In a hollow gimbal drive this part joins the motor's magnet ring to the input of a strain wave reducer, and it turns at about 27 rpm with up to 16 N m. Taking the end face of the reducer's input as zero, the input is 80 mm across with a 60 mm bore and six M4 threads, 4.5 mm deep, on a 70 mm circle, and the reducer's fixed body begins 9 mm behind that face; the magnet ring has a 98 mm bore, is 39 mm long and must begin level with the face and run away from the reducer. A 44 mm tube passes through the middle at another speed, and six drives are built in the year.

The magnets are larger than the reducer's input and lie beyond its end, so the hub is a cup: a web across the input's face and a skirt under the magnets. It's turned from 6061-T6 bar, since 16 N m is little: 16 / (6 × 0.035) = 76 N on each screw.

A 4 mm collar reaches back over the input's 80 mm rim and centres the hub there, leaving 5 mm to the reducer's fixed body. The same collar stands 2 mm proud of the skirt, and the magnet ring is pushed against it, which sets its place along the axis.

The skirt is 97.96 mm across, a bond line under the 98 mm bore, and as long as the ring. Its wall is 4 mm.

Six 4.5 mm holes go through the 4 mm web, so an M4 × 8 screw gets 4 mm of thread without bottoming. The 60 mm bore leaves 8 mm all round the tube.

The model, in CadQuery:

```python
"""Rotor hub. The end face of the reducer's input is at z = -57; the reducer lies toward +z, and the magnets run from that face toward -z."""

import math
import cadquery as cq

LEAD_IN = 0.5
CLEAR = {3: 3.4, 4: 4.5, 5: 5.5, 6: 6.6, 8: 9}  # clearance holes by thread


def polar(r, angle):
    return r * math.cos(math.radians(angle)), r * math.sin(math.radians(angle))


def ring(r, count, start=0):
    return [polar(r, start + k * 360 / count) for k in range(count)]


REDUCER_IN_D = 80
REDUCER_IN_Z = -57
REDUCER_BORE = 60
INPUT_HOLES = ring(35, 6)
MOTOR = dict(od=150, stack=35, ends=7.5, gap_d=116, rim=3, bore=98, slots=36)
STATOR_Z = -94
MAGNET_SEAT = MOTOR["bore"] / 2 - 0.02
HUB_WEB = 4
HUB_PROFILE = [
    (REDUCER_IN_D / 2 + 0.01, REDUCER_IN_Z + 4), (51, REDUCER_IN_Z + 4), (51, REDUCER_IN_Z), (MAGNET_SEAT, REDUCER_IN_Z),
    (MAGNET_SEAT, STATOR_Z - 2), (45, STATOR_Z - 2), (45, REDUCER_IN_Z - HUB_WEB), (REDUCER_BORE / 2, REDUCER_IN_Z - HUB_WEB),
    (REDUCER_BORE / 2, REDUCER_IN_Z), (REDUCER_IN_D / 2 + 0.01, REDUCER_IN_Z)]


def make_rotor_hub():
    hub = (
        cq.Workplane("XZ")
        .polyline(HUB_PROFILE).close()
        .revolve(360, (0, 0), (0, 1))
        .faces(">Z").edges().chamfer(LEAD_IN)
        .faces("<Z").edges(cq.selectors.RadiusNthSelector(-1)).chamfer(LEAD_IN)
    )
    holes = (
        cq.Workplane("XY", origin=(0, 0, REDUCER_IN_Z))
        .pushPoints(INPUT_HOLES)
        .circle(CLEAR[4] / 2)
        .extrude(-HUB_WEB)
    )
    return hub.cut(holes)


result = make_rotor_hub()
```
